Hang a laser scanner of 250 g under the deck of an indoor robot, and a depth camera in front of it. Take the deck's underside and the scanner's axis as datum. The scanner has a 60 × 60 mm body, 47 mm high, with M3 threads at 46 × 46 mm in its base. Its view starts 59 mm above that base and has to start 11 mm above the datum. Two plugs leave its base, on the axis and 16 mm to one side.

The camera, 68 × 18 mm and 16 mm deep, looks forward 22 mm below the datum and has two M3 threads in its back, 45 mm apart. The deck offers M4 threads 44 mm to each side, 46 mm ahead and behind. The front cover comes to 58 mm ahead of the axis, and a computer 43 mm behind, its top 41.5 mm below the datum. One per robot, 200 a year, with light shaking from the floor.

The scanner's view fixes the depth: 59 − 11 = 48 mm from the deck to the seat. That leaves 1 mm over the scanner's body. A hat folded from 2 mm S235 gives this seat, two legs and two flanges for the deck's screws in one piece, laser-cut and powder coated. For a quarter of a kilogram the sheet is more than stiff enough.

The legs leave 68 mm between them for the 60 mm body, and the rear one ends 36 mm behind the axis, clear of the computer. Its flange runs on to 54 mm and passes 39.5 mm above the computer. The front leg doubles as the camera's mount, which puts the camera's face 52 mm ahead, inside the cover.

The camera's screws go in from inside the hat, where a driver has no room. Two 8 mm holes in the rear leg, in line with them, let it through from behind, so the camera has to be fitted before the scanner. The seat has a 40 × 14 mm slot for the two plugs. At 102 mm wide, the flanges reach past their screws on both sides.

The model, in CadQuery:

```python
"""Lidar cradle, drawn where it sits in the robot: z is the height above the floor, with the deck's underside at 246.
The scanner's axis stands at x = 0, y = -140, and the camera looks to -y."""

import cadquery as cq

LIDAR_DECK_Z = 246
SHEET_T = 2
LIDAR_Y = -140
LIDAR_Z = 198
LIDAR_SCREWS = (46, 46)
CRADLE_W, CRADLE_HALF, CRADLE_FLANGE, CRADLE_SCREW = 102, 35, 19, (44, 46)
CAMERA_Z = 224
CAMERA_SCREWS = (45, 0)
CLEARANCE = {2.2: 2.5, 2.9: 3.2, 3: 3.4, 4: 4.5, 5: 5.5, 6: 6.6, 8: 9}
FAR = 600

INNER, OUTER = CRADLE_HALF - SHEET_T / 2, CRADLE_HALF + SHEET_T / 2
FLANGE_END = CRADLE_HALF + CRADLE_FLANGE

# one side of the folded sheet's section, as y from the scanner's axis and z
side = [
    (INNER, LIDAR_Z),
    (INNER, LIDAR_DECK_Z),
    (FLANGE_END, LIDAR_DECK_Z),
    (FLANGE_END, LIDAR_DECK_Z - SHEET_T),
    (OUTER, LIDAR_DECK_Z - SHEET_T),
    (OUTER, LIDAR_Z - SHEET_T),
]


def at_bend(edge):
    """True for edges at the bends, not at the flanges' free ends."""
    return abs(edge.Center().y - LIDAR_Y) < OUTER + SHEET_T


# a strip bent at each corner, with an inside radius of one thickness
cradle = (
    cq.Workplane("YZ", origin=(0, LIDAR_Y, 0))
    .polyline(side + [(-y, z) for y, z in reversed(side)])
    .close()
    .extrude(CRADLE_W / 2, both=True)
)
cradle = cradle.edges("|X and (not (>Z or <Z))").filter(at_bend).fillet(SHEET_T)
cradle = cradle.edges("|X and (>Z or <Z)").filter(at_bend).fillet(2 * SHEET_T)

floor = cq.Workplane("XY", origin=(0, LIDAR_Y, 0))
cradle_holes = (
    floor.rarray(2 * CRADLE_SCREW[0], 2 * CRADLE_SCREW[1], 2, 2)
    .circle(CLEARANCE[4] / 2)
    .extrude(FAR)
)
lidar_holes = floor.rarray(*LIDAR_SCREWS, 2, 2).circle(CLEARANCE[3] / 2).extrude(FAR)
plugs = floor.center(-7, 0).rect(40, 14).extrude(FAR).edges("|Z").fillet(3)  # for the lidar's two plugs

camera_face = cq.Workplane("XZ", origin=(0, LIDAR_Y - OUTER, CAMERA_Z))
camera_holes = (
    camera_face.rarray(CAMERA_SCREWS[0], 1, 2, 1)
    .circle(CLEARANCE[3] / 2)
    .extrude(-SHEET_T)
)
# the driver reaches the camera's screws through these
driver_holes = (
    camera_face.workplane(offset=-2 * CRADLE_HALF)
    .rarray(CAMERA_SCREWS[0], 1, 2, 1)
    .circle(8 / 2)
    .extrude(-SHEET_T)
)

result = (
    cradle.cut(cradle_holes)
    .cut(lidar_holes)
    .cut(plugs)
    .cut(camera_holes)
    .cut(driver_holes)
)
```
